A gear motor raises a robot's climbing arms through one pair of spur gears. This is the small gear. Distances run from the motor's front face.

- Motor shaft: 6 mm across, 18.5 long, with a 2 mm key from 6 to 18 that stands 0.8 proud.
- The motor's bracket fills the first 3.5 mm.
- Mating gear: module 1, 50 teeth, 20°, at 12 to 18 mm; centre distance 34. When the clutch slips, this gear moves up to 0.9 mm toward the motor.
- The outer end must run in a ball bearing, 12 x 21 x 5, that sits at 25.7 to 30.7 in the frame.
- Torque here: 3.4 N m at the drive's peak, 4.9 when a clutch behind the large gear slips in a landing.
- About 36 rpm, greased, back and forth.
- It must not creep along the shaft.
- 100 a year.

Centre distance and mating gear leave 2 x 34 - 50 = 18 teeth. At 4.9 N m they carry 544 N on a 6 mm face. With a form factor of 0.31 that makes 544 / (6 x 1 x 0.31) = 290 MPa at the root, so the pinion is hardened 42CrMo4, turned and hobbed.

The teeth are 9 mm wide and overlap the large gear on both sides, so it may sit 0.5 mm off along the shaft. Toward the motor they reach 2.5 mm past it, which also covers its 0.9 mm when the clutch slips.

On the motor's side a 14 mm hub, 5 mm long, holds an M3 set screw opposite the keyway. It keeps the pinion from creeping.

The motor's shaft ends with the teeth, but the bearing lies further out. So the pinion carries its own journal: a 14 mm neck up to the bearing's shoulder, then 12 mm for the inner ring. Both are hollow, 8.6 mm inside, which lets the keyway's broach run out and leaves a 1.7 mm wall under the bearing.

The part in build123d (millimetres):

```python
"""Pinion. z runs outward from the hub's end, which lies 4.5 mm from the motor's front face.

HULL_X, FRAME_X, PINION_X and PINION_BEARING_X count from the robot's middle, where that face is at 42.
"""

import math
from build123d import *

HULL_X = 74
FRAME_T = 6
FRAME_X = HULL_X - FRAME_T
PINION_BEARING = (12, 21, 5)
LEAD_IN = 0.4
MOTOR_SHAFT = 6
MOTOR_KEY_W = 2
MOTOR_KEYWAY = 4.1
MODULE = 1
PINION_TEETH = 18
BACKLASH = 0.08
PINION_X, PINION_HUB, PINION_W, PINION_RELIEF = 46.5, (14, 5), 9, 8.6
PINION_BEARING_X = FRAME_X - 0.3
MIN = (Align.CENTER, Align.CENTER, Align.MIN)
SUB = Mode.SUBTRACT


def block(x, y, z, mode=Mode.ADD):
    """A box between two values on each axis, in the part that is being built."""
    with Locations((min(x), min(y), min(z))):
        Box(abs(x[1] - x[0]), abs(y[1] - y[0]), abs(z[1] - z[0]), align=Align.MIN, mode=mode)


def rounds(places, d, z0, z1, mode=Mode.ADD, plane=Plane.XY):
    """Bosses or holes of diameter d, from z0 to z1 over the plane."""
    with Locations(*[plane.location * Pos(u, v, min(z0, z1)) for u, v in places]):
        Cylinder(d / 2, abs(z1 - z0), align=MIN, mode=mode)


def section(points):
    """Half a turned section, as (radius, z) corners."""
    with BuildSketch(Plane.XZ) as half:
        Polygon(*points, align=None)
    return half.sketch


O = [(0, 0)]
SIDEWAYS = Plane.YZ  # looks along x; places are (y, z)


def motor_bore(z0, z1):
    """Bore and keyway for a gear motor's shaft, in the part that is being built."""
    rounds(O, MOTOR_SHAFT, z0, z1, SUB)
    block((0, MOTOR_KEYWAY), (-MOTOR_KEY_W / 2, MOTOR_KEY_W / 2), (z0, z1), SUB)


def gear_outline(teeth, z=0):
    """Involute teeth of 20 degrees, one of them on the x axis."""
    pitch = MODULE * teeth / 2
    base, root, tip = pitch * math.cos(math.radians(20)), pitch - 1.25 * MODULE, pitch + MODULE
    roll = lambda r: math.tan(math.acos(base / r)) - math.acos(base / r)
    half = lambda r: (math.pi * MODULE / 2 - BACKLASH) / (2 * pitch) + roll(pitch) - roll(max(r, base))
    start, edges = max(base, root), []
    for k in range(teeth):
        at = lambda r, way, step=0: (r * math.cos(a := (k + step) * math.tau / teeth + way * half(r)), r * math.sin(a), z)
        flank = [start, (start + tip) / 2, tip]
        edges += [Edge.make_line(at(root, -1), at(start, -1))] if root < start else []
        edges += [Edge.make_three_point_arc(*[at(r, -1) for r in flank]), Edge.make_three_point_arc(at(tip, -1), at(tip, 0), at(tip, 1)),
                  Edge.make_three_point_arc(*[at(r, 1) for r in flank[::-1]])]
        edges += [Edge.make_line(at(start, 1), at(root, 1))] if root < start else []
        edges.append(Edge.make_three_point_arc(at(root, 1), at(root, 0, 0.5), at(root, -1, 1)))
    return Face(Wire(edges))


def pinion_journal():
    """From the teeth over the bearing's shoulder to the outer end."""
    r, neck, seat, c = PINION_BEARING[0] / 2 + 0.004, PINION_HUB[0] / 2, PINION_BEARING_X - PINION_X, LEAD_IN
    end = seat + PINION_BEARING[2]
    return [(neck, PINION_HUB[1] + PINION_W), (neck, seat), (r, seat), (r, end - c), (r - c, end)]


(hub, high), journal = PINION_HUB, pinion_journal()
with BuildPart() as pinion:
    extrude(gear_outline(PINION_TEETH, high), amount=PINION_W, dir=(0, 0, 1))
    rounds(O, hub, 0, high)
    motor_bore(0, high + PINION_W)
    revolve(section([(PINION_RELIEF / 2, journal[0][1]), *journal, (PINION_RELIEF / 2, journal[-1][1])]), Axis.Z)
    rounds([(0, high / 2)], 3, -hub, 0, SUB, SIDEWAYS)

result = pinion.part
```
